- Holds the gland where a robot's cable conduit enters the elbow, and also an eye through which a second conduit slides.
- Datum: centre of the entry. Angles run anticlockwise from straight forward, seen from outside.
- Housing: round seat 88 mm across with a 65 mm opening; four M4 threads on a 76 mm circle, at 45° and every 90° from there. A rubber sheet seals it.
- Gland: M48 thread with a locknut behind, 55 mm across flats.
- The eye's foot, 21.5 × 14 mm, is centred 60 mm out at 160°. Its two M5 threads are 12 mm apart, on a line at 50°, and are screwed from the plate's back.
- The sliding conduit pulls with up to 50 N, 46 mm off the plate's face.
- Oil mist, IP54. 300 a year.

Both fittings can share one flat piece, so it is laser cut from 3 mm S235, tumbled and painted.

The main part is an 86 mm disc with a 48.4 mm hole for the gland. It covers the 65 mm opening with 10 mm to spare all round, which is the sealing band, and the four M4 screws sit in it.

The eye lies outside the disc, so a 24 mm wide ear with a round end runs out to 72 mm at 160°. The two M5 holes keep at least 3.2 mm of steel to the ear's edges. The conduit stresses it most when it pulls along the ear: 50 × 46 / (24 × 3² / 6) = 64 MPa. S235 takes that with ample margin.

CAD program (FreeCAD, mm):

```python
"""Gland plate."""

import math
import FreeCAD as App
import Part
from FreeCAD import Vector

CLEARANCE = {3: 3.4, 4: 4.5, 5: 5.5, 6: 6.6, 8: 9, 10: 11, 12: 13.5, 16: 18}
Z = Vector(0, 0, 1)


def polar(radius, angle):
    return radius * math.cos(math.radians(angle)), radius * math.sin(math.radians(angle))


def ring(circle, count, first=None):
    return tuple(polar(circle / 2, (180 / count if first is None else first) + k * 360 / count) for k in range(count))


GLAND_PLATE = (86, 3)
GLAND_THREAD = 48
GUIDE_ANGLE, GUIDE_REACH, GUIDE_EAR = 70, 60, 24  # the ear that carries the conduit guide
GUIDE_PLACE = (
    App.Placement(Vector(0, 0, 0), App.Rotation(Z, GUIDE_ANGLE))
    * App.Placement(Vector(0, GUIDE_REACH, 0), App.Rotation(Z, -20))
)
GUIDE_BOLTS = [GUIDE_PLACE.multVec(Vector(x, y, 0)) for x, y in ring(12, 2, 0)]
GLAND_BOLTS = [Vector(x, y, 0) for x, y in ring(76, 4)]


def rod(d, z0, z1):
    return Part.makeCylinder(d / 2, z1 - z0, Vector(0, 0, z0))


def ear(reach, width, thickness):
    """A round-ended ear that runs from the origin along x."""
    r = width / 2
    a, b = Vector(0, -r, 0), Vector(reach, -r, 0)
    c, d = Vector(reach, r, 0), Vector(0, r, 0)
    outline = Part.Wire([
        Part.LineSegment(a, b).toShape(),
        Part.Arc(b, Vector(reach + r, 0, 0), c).toShape(),
        Part.LineSegment(c, d).toShape(),
        Part.LineSegment(d, a).toShape(),
    ])
    return Part.Face(outline).extrude(Vector(0, 0, thickness))


def clear(points, d):
    """Clearance holes."""
    return [Part.makeCylinder(CLEARANCE[d] / 2, GLAND_PLATE[1], point) for point in points]


piece = rod(GLAND_PLATE[0], 0, GLAND_PLATE[1])
guide_ear = ear(GUIDE_REACH, GUIDE_EAR, GLAND_PLATE[1])
guide_ear.rotate(Vector(0, 0, 0), Z, GUIDE_ANGLE + 90)
piece = piece.fuse(guide_ear).removeSplitter()
piece = piece.cut(rod(GLAND_THREAD + 0.4, 0, GLAND_PLATE[1]))
for hole in clear(GLAND_BOLTS, 4) + clear(GUIDE_BOLTS, 5):
    piece = piece.cut(hole)

result = piece.removeSplitter()
Part.show(result)
```
